A robot's dust bin has a mouth 150 mm wide and 32 mm high, closed by a hinged flap. Please design the seal between them.

Take the mouth's edge as datum. The flap is flat for 4 mm beyond it at the sides. Below, its hinge begins 3.3 mm from the edge; above, a stop begins 3.2 mm from it. Inside the mouth, snaps and ribs come to 1.1 mm from the edge. When the flap is shut, 1.2 mm remains between its face and the bin's.

Two snaps hold the flap, and the owner opens it by a tab with about 10 N, so the seal mustn't push harder than that. The bin is under 4,000 Pa of suction and is rinsed now and then. 60,000 a year.

A flat foam ring on the flap's face seals all four sides at once. It starts 0.3 mm outside the mouth's edge, so it doesn't hang into the dust, and is 2.5 mm wide. Its outer edge is 2.8 mm out, short of the hinge and the stop.

The foam is 2 mm thick and closes to 1.2 mm, a squeeze of two fifths. That takes up some warp in a flap 150 mm wide. The ring's area is about 376 × 2.5 = 940 mm². A soft polyurethane at some 10 kPa pushes back with about 9 N, just inside the limit. That must be tested at this squeeze, and a stiffer grade won't do.

Suction helps, as it draws the flap onto the bin.

The ring is die-cut from adhesive-backed sheet in one piece, with rounded corners and no joint to leak.

The model, in CadQuery:

```python
"""Flap seal. A face gasket, which the snaps squeeze by two fifths.

x = 0 is the mouth's middle, y points up from 13 mm below the mouth's lower edge, and z from the flap's face toward the bin.
"""

import cadquery as cq

TANK_SEAM = 45
DUST_X = 75
SILL = 13
FLAP_SEAL_T = 2


def opening(grow):
    return (
        cq.Workplane("XY", origin=(0, (SILL + TANK_SEAM) / 2, 0))
        .rect(2 * (DUST_X + grow), TANK_SEAM - SILL + 2 * grow)
        .extrude(FLAP_SEAL_T)
        .edges("|Z")
        .fillet(0.5 + grow / 2)
    )


seal = opening(2.8).cut(opening(0.3))

result = seal
```
